On the right side of a lifting bed frame, one piece joins the side tube to two links and a gas spring. Distances run from the frame's head end, and depths from the underside of the 30 mm square side tube. Vertical M8 bolts come down through the tube's centre line at 230 and 790 mm. The links pivot at 190 and 470 mm and the spring at 915 mm, all 24 mm down, on pins with 9.8 mm tails that are riveted in. The links swing inboard: their near faces are 6 mm in from the tube's outer face, behind 2 mm washers. Nothing but the rivet heads may stand outside that outer face. The spring pushes with up to 1.5 kN, of which up to about 350 N acts across the tube. The yearly need is 1,000.

The piece needs a flat top to bolt under the tube and an upright wall for the pivots, and a steel angle gives both without a weld. It is S355, 30 x 40 x 4 mm, sawn 761 mm long and drilled in a jig.

The 30 mm leg covers the tube's underside and has two 9 mm bolt holes. The 40 mm leg hangs flush with the tube's outer face. Its 4 mm wall plus the washer puts the links where they must run.

Three 10 mm holes take the rivet tails, and are masked during powder coating so that the tails still fit. The spring's end overhangs the last bolt by 125 mm, so the cross load alone gives 350 N x 125 mm / 1,450 mm³ = 30 MPa at the section weakened by the bolt hole. The push along the bar adds to this and is to be tested. The bar ends 20 mm beyond the first pivot and 16 mm beyond the last.

The part in CadQuery (millimetres):

```python
"""Right frame bar. An angle under the side tube, its corner on the axis."""

import cadquery as cq

TUBE = 30
SHORT_PIVOT = 190
LONG_PIVOT = 470
GAS_PIVOT = 915
PIVOT_DROP = 24
BAR_T, BAR_H, BAR_ENDS, BAR_BOLTS = 4, 40, (170, 931), (230, 790)
TAIL_HOLE = 10
CLEAR = {4: 4.5, 5: 5.5, 6: 6.6, 8: 9}

section = (0, 0), (-TUBE, 0), (-TUBE, -BAR_T), (-BAR_T, -BAR_T), (-BAR_T, -BAR_H), (0, -BAR_H)

result = (
    cq.Workplane("XZ", origin=(0, -BAR_ENDS[1], 0))
    .polyline(section)
    .close()
    .extrude(-(BAR_ENDS[1] - BAR_ENDS[0]))
    .copyWorkplane(cq.Workplane("YZ"))
    .pushPoints([(-y, -PIVOT_DROP) for y in (SHORT_PIVOT, LONG_PIVOT, GAS_PIVOT)])
    .hole(TAIL_HOLE)
    .copyWorkplane(cq.Workplane("XY"))
    .pushPoints([(-TUBE / 2, -y) for y in BAR_BOLTS])
    .hole(CLEAR[8])
)
```
